In a 3D printer, one 8 mm rod guides the gantry both sideways and in height. This piece locates the rod's front end and carries the home switch. We build 400 printers a year, with one in each.

All positions are from the centre of the rod's front end. Case wall: 20.5 outboard, with two M3 studs, 8 long, at rod height, 13 and 25 behind; their collars are 4.5 in diameter and 0.8 high.

Switch: a body 19.8 x 6.4 with two holes 9.5 apart for 2.2 mm tapping screws 13 long. It trips when the gantry is 8.8 from its hole line. At home the gantry's front face is 11.5 behind the datum. That face reaches 15 above the axis and 10 to either side, and the switch's lever works 1.4 to 5 above its seat.

A belt runs 4 to 10 outboard, 15 above the axis. A fan on the head comes to 20.3 inboard. Load: 10 N down, 5 N sideways.

Two positions matter here, the rod's and the switch's, and one printed ABS piece holds both.

The rod goes into a blind round socket, reamed to 8.02 and 6 deep, with a small lead-in. The post around it is 10 thick and 20 high.

The switch lies flat on the post's top, 10 above the axis. Its lever then works between 11.4 and 15, on the gantry's face. The screw holes are 11.5 - 8.8 = 2.7 behind the datum. The body is centred 9.5 inboard, which keeps it clear of the belt, so the post runs 19 inboard to support it and stops 1.3 short of the fan. The pilot holes are 1.7 in diameter and 7.5 deep, for the 6.6 of screw that passes the switch.

The foot on the wall is 4 thick. Brass sleeves in its 8 mm holes take the nuts' pressure, and their 5.4 bore lets the rod be lined up before tightening.

The model, in FreeCAD:

```python
"""Right rod holder. The origin is on the rod's axis, 1 behind its front end; +x is forward, +y outboard, +z up."""

import math
import FreeCAD as App
import Part
from FreeCAD import Vector

FRONT = Vector(1, 0, 0)
DOWN = Vector(0, 0, -1)
SIDES = (-1, 1)
T = 1.5
SMALL_PILOT = 1.7
LEAD_IN = 0.4
STUD_HOLE = 5.4
FOOT_LIMITER = (8, STUD_HOLE)
SIDE_Y = 185
WALL_Y = SIDE_Y - T
ROD_SEAT = 8.02
FOOT_T = 4  # printed feet under the stud nuts
SWITCH_HOLES = 9.5
SWITCH_TRIP = 8.8
HOMING = 1.5
Y_TRAVEL = 200
Y_ROD_Y = 163
Y_ROD_X = -193
Y_ROD_L = 330
HOLDER_X, HOLDER_W, HOLDER_H, HOLDER_STUDS, Y_SWITCH_Y = 136, 10, 20, (-12, -24), 153.5
HOLDER_IN = 19  # the right one carries the switch
HOLDER_SOCKET = Y_ROD_X + Y_ROD_L - HOLDER_X + HOLDER_W / 2
GANTRY_X = -130.5
END_NOSE = 54.5
Y_SWITCH_X = GANTRY_X + END_NOSE + Y_TRAVEL + HOMING + SWITCH_TRIP


def drill_point(d):
    return d / 2 / math.tan(math.radians(59))


def hole(shape, d, mouth, way, depth, lead=0, point=False):
    """A hole from its mouth inward, with a lead-in chamfer and a drill's point if asked for."""
    shape = shape.cut(Part.makeCylinder(d / 2, depth, mouth, way))
    if lead:
        shape = shape.cut(Part.makeCone(d / 2 + lead, d / 2, lead, mouth, way))
    if point:
        shape = shape.cut(Part.makeCone(d / 2, 0, drill_point(d), mouth + way * depth, way))
    return shape


wall, inner, half, top = WALL_Y - Y_ROD_Y, -HOLDER_IN, HOLDER_W / 2, HOLDER_H / 2

back = min(HOLDER_STUDS) - 7
foot = Part.makeBox(half - back, FOOT_T, HOLDER_H, Vector(back, wall - FOOT_T, -top))
corners = [e for e in foot.Edges
           if abs(e.CenterOfMass.x - back) < 1e-4 and abs(e.Length - FOOT_T) < 1e-4]
foot = foot.makeFillet(4, corners)
for x in HOLDER_STUDS:
    foot = foot.cut(Part.makeCylinder(FOOT_LIMITER[0] / 2, FOOT_T + 2,
                                      Vector(x, wall - FOOT_T - 1, 0), Vector(0, 1, 0)))

bevel = HOLDER_IN / 2
post = Part.Face(Part.makePolygon([
    Vector(-half, wall, -top),
    Vector(-half, wall, top),
    Vector(-half, inner, top),
    Vector(-half, inner, -top + bevel),
    Vector(-half, inner + bevel, -top),
    Vector(-half, wall, -top),
])).extrude(FRONT * HOLDER_W)

holder = foot.fuse(post).removeSplitter()
holder = hole(holder, ROD_SEAT, Vector(-half, 0, 0), FRONT, HOLDER_SOCKET, LEAD_IN, point=True)
for k in SIDES:
    mouth = Vector(Y_SWITCH_X - HOLDER_X, Y_SWITCH_Y - Y_ROD_Y + k * SWITCH_HOLES / 2, top)
    holder = hole(holder, SMALL_PILOT, mouth, DOWN, 7.5)

result = holder
Part.show(result)
```
